This part hangs a 0.9 kg servo motor under the edge of a 10 mm thick rail bed and lets its belt be tensioned by shifting the motor along that edge. From the motor's axis, the bed's top lies 41 mm up, and two M4 threads enter its edge 36 mm up and 18 mm to either side, in a notch 82 mm long and 6 mm deep with 6.5 mm corner radii; the motor's 60 mm square flange lies in the plane of the notch's face, with a 50 mm pilot and four M4 clearance holes on a 70 mm circle, at 45°. On the side toward which the belt rises, a 40 mm square cross member under the bed stands 32.8 mm from the motor's axis; its end reaches 6 mm outside the notch's face, from 31 mm above the axis to 9 mm below it. The drive belt runs 21 mm outside that face, rises at 43° and pulls about 100 N at peak torque, its pulleys' flanges begin 12 mm outside the face, another belt passes 1.9 mm above the bed, and 300 sets a year are built for dry indoor use.

Everything mates in one plane, so a flat plate does the job: S235, 4 mm thick, laser cut, tapped and zinc plated, with no bend.

It is 60 mm wide and 71 mm high. Its top edge ends flush with the bed, because the belt above leaves only 1.9 mm. A 50.3 mm hole centres the motor's pilot.

The motor screws come from the motor's side into M4 threads in the plate, so no heads stand toward the pulleys. The two heads that hold the plate to the bed end 8 mm out, 4 mm short of the pulleys' flanges.

For tensioning, the upper holes are slots 8 mm long. An M4 screw can shift 4 mm in them, which changes the centre distance by 4 × cos 43° = 2.9 mm. The notch is straight for 69 mm between its corner radii, enough for the plate and that shift.

The cross member limits the plate's width. At 60 mm, the width of the motor's flange, the plate's side stands 32.8 − 30 = 2.8 mm from it, so the slots' 2 mm toward the driven shaft can be used in full, and for fitting the belt the centre distance shrinks by 2 × cos 43° = 1.5 mm. A plate 64 mm wide would strike the member after 0.8 mm, which gives only 0.8 × cos 43° = 0.6 mm.

At peak torque the belt's overhang loads the plate with 100 N × 21 mm = 2.1 N m, besides its pretension.

The model, in FreeCAD:

```python
"""Y motor plate."""

import math
import FreeCAD as App
import Part
from FreeCAD import Vector

CLEAR = {3: 3.4, 4: 4.5, 5: 5.5, 6: 6.6, 8: 9}
MEMBER_TOP = -18
BED_T = 10
BED_TOP = MEMBER_TOP + BED_T
AXIS_H = 19  # of the driven shaft above the bed
SHORT = dict(pitch=3, width=15, back=0.8, land=0.38, root=0.9, tip=0.45, depth=1.1, groove=1.9, face=16, flange=1)
LARGE_TEETH, MOTOR_TEETH, SHORT_L = 60, 20, 300
LARGE_R, MOTOR_R = (n * SHORT["pitch"] / (2 * math.pi) for n in (LARGE_TEETH, MOTOR_TEETH))
SHORT_RUNS = SHORT_L - math.pi * (LARGE_R + MOTOR_R)
SHORT_C = (SHORT_RUNS + math.sqrt(SHORT_RUNS ** 2 - 8 * (LARGE_R - MOTOR_R) ** 2)) / 4
MOTOR_PILOT = 50
MOTOR_PCD = 70
MOTOR_HOLES = [(x * MOTOR_PCD / math.sqrt(8), y * MOTOR_PCD / math.sqrt(8)) for x in (-1, 1) for y in (-1, 1)]
MOTOR_PLATE_T = 4
Y_SHAFT_Z = BED_TOP + AXIS_H
Y_MOTOR_DIP = 43
Y_MOTOR_Z = Y_SHAFT_Z - SHORT_C * math.sin(math.radians(Y_MOTOR_DIP))
Y_PLATE_SCREW = 18
Y_PLATE_W = 60  # as the motor's flange; a wider plate strikes the cross member when the belt is slackened
Y_PLATE_SLOT = 8


def slot(x, y, length, width, depth):
    """A slot along X, centred on x, y, from z = 0 up."""
    r = width / 2
    a = length / 2 - r
    wire = Part.Wire([
        Part.LineSegment(Vector(x - a, y - r, 0), Vector(x + a, y - r, 0)).toShape(),
        Part.Arc(Vector(x + a, y - r, 0), Vector(x + a + r, y, 0), Vector(x + a, y + r, 0)).toShape(),
        Part.LineSegment(Vector(x + a, y + r, 0), Vector(x - a, y + r, 0)).toShape(),
        Part.Arc(Vector(x - a, y + r, 0), Vector(x - a - r, y, 0), Vector(x - a, y - r, 0)).toShape(),
    ])
    return Part.Face(wire).extrude(Vector(0, 0, depth))


rise = BED_TOP - Y_MOTOR_Z
plate = Part.makeBox(Y_PLATE_W, rise + Y_PLATE_W / 2, MOTOR_PLATE_T, Vector(-Y_PLATE_W / 2, -Y_PLATE_W / 2, 0))
corners = [e for e in plate.Edges if abs(e.BoundBox.ZLength - MOTOR_PLATE_T) < 0.01]
plate = plate.makeFillet(4, corners)

cuts = [Part.makeCylinder(MOTOR_PILOT / 2 + 0.15, MOTOR_PLATE_T)]
cuts += [slot(s * Y_PLATE_SCREW, rise - BED_T / 2, Y_PLATE_SLOT, CLEAR[4], MOTOR_PLATE_T) for s in (-1, 1)]
cuts += [Part.makeCylinder(4 / 2, MOTOR_PLATE_T, Vector(x, y, 0)) for x, y in MOTOR_HOLES]

result = plate.cut(cuts)
Part.show(result)
```
